Between the yoke of a crank drive and the displacer below it, this part passes on a stroke of 25 mm at 72 rpm and bears up to 200 N upward and 42 N downward, for 10,000 hours in dry helium. From the yoke's seat face as datum, the yoke has an 8 mm ground bore 4 mm deep with an M5 thread behind it to 11.7 mm; on the other side a PEEK bush of 12 mm bore and then a PTFE seal of 11.95 mm bore slide over the stretch from 4 to 51 mm, and the displacer's eye, bored 12 mm, reaches from 56 to 69 mm with a 4 mm cross pin at 62 mm. The seal is slipped on from the displacer's end, and 300 drives are built a year.

Seal and bush rub along this rod for 43 million × 50 mm = 2,160 km without oil, so its surface must be hard and smooth. I turn and drill it soft from 16MnCr5, case harden it and grind it to 11.95 mm. The thread is kept out of the hardening, since a hard M5 thread would be brittle.

A thread alone does not centre a rod. A ground pilot of 7.99 mm, 3.5 mm long, fits the yoke's bore with 0.01 mm of play and keeps the rod in line with its bush, while the shoulder behind it sets it square.

The shoulder takes the upward push. The downward pull goes through the thread's relief, 3.8 mm across: 42 N / 11.3 mm² = 4 MPa.

The rod is 68 mm long and ends 1 mm short of the eye's floor, so the pin carries the displacer and sets the length. The pin's hole is 4.1 mm. Its edges start 8.65 mm beyond the stretch where the seal runs, so they do not cut the seal in service. But the seal also passes them when it is slipped on, and sharp edges can score its bore. So both edges of the hole are rounded to 0.3 mm, and polished after grinding. A 0.5 mm chamfer at the end opens the seal when it is slipped on.

CAD program (CadQuery, mm):

```python
"""Lower rod, drawn upside down: the yoke's seat face is on z = 0 and the displacer's end is up."""

import cadquery as cq

PITCH = {3: 0.5, 4: 0.7, 5: 0.8, 6: 1, 8: 1.25, 10: 1, 12: 1.75, 14: 1.5, 16: 1, 18: 1, 24: 1.5}
SLIP = 0.1
RUN = 0.05
EDGE = 0.5
MOUNT_Z = 444
HEAD_FLANGE_T = 10
AXIS_Z = 525
BASE_Z = MOUNT_Z + HEAD_FLANGE_T - AXIS_Z
BASE_SPIGOT = 8
THROW = 12.5
END_GAP = 1
ROD_D = 12
ROD_M = 5
ROD_STUD = 10.5
PILOT_D = 8
PILOT_L = 3.5
PILOT_FIT = 0.01
YOKE_H = 49
EYE_L = 12
EYE_PIN = 4
EYE_ROUND = 0.3  # the seal passes the hole's edges when it is slipped on
PLATE_T = 16
PLATE_Z = AXIS_Z + BASE_Z - BASE_SPIGOT - END_GAP - THROW - PLATE_T
LOWER_ROD_L = AXIS_Z - YOKE_H / 2 - PLATE_Z - PLATE_T


def stud(body, m, length):
    """An outside thread with its relief and its chamfer."""
    relief = 2 * PITCH[m]
    return (
        body.faces("<Z").workplane()
        .circle((m - 1.5 * PITCH[m]) / 2).extrude(relief)
        .faces("<Z").workplane()
        .circle(m / 2).extrude(length - relief)
        .faces("<Z").edges().chamfer(0.7 * PITCH[m])
    )


def rod(length):
    body = (
        cq.Workplane("XY")
        .circle((ROD_D - RUN) / 2).extrude(length)
        .faces(">Z").edges().chamfer(EDGE)
        .faces("<Z").workplane()
        .circle((PILOT_D - PILOT_FIT) / 2).extrude(PILOT_L)
    )
    return stud(body, ROD_M, ROD_STUD - PILOT_L)


eye = (
    cq.Workplane("YZ", origin=(0, 0, LOWER_ROD_L - EYE_L / 2))
    .circle((EYE_PIN + SLIP) / 2)
    .extrude(ROD_D / 2, both=True)
)

# The rod is turned so that its cylinder's seam stays clear of the rounded edges
body = rod(LOWER_ROD_L).rotate((0, 0, 0), (0, 0, 1), 90)
result = body.cut(eye).edges("<X or >X").fillet(EYE_ROUND)
```
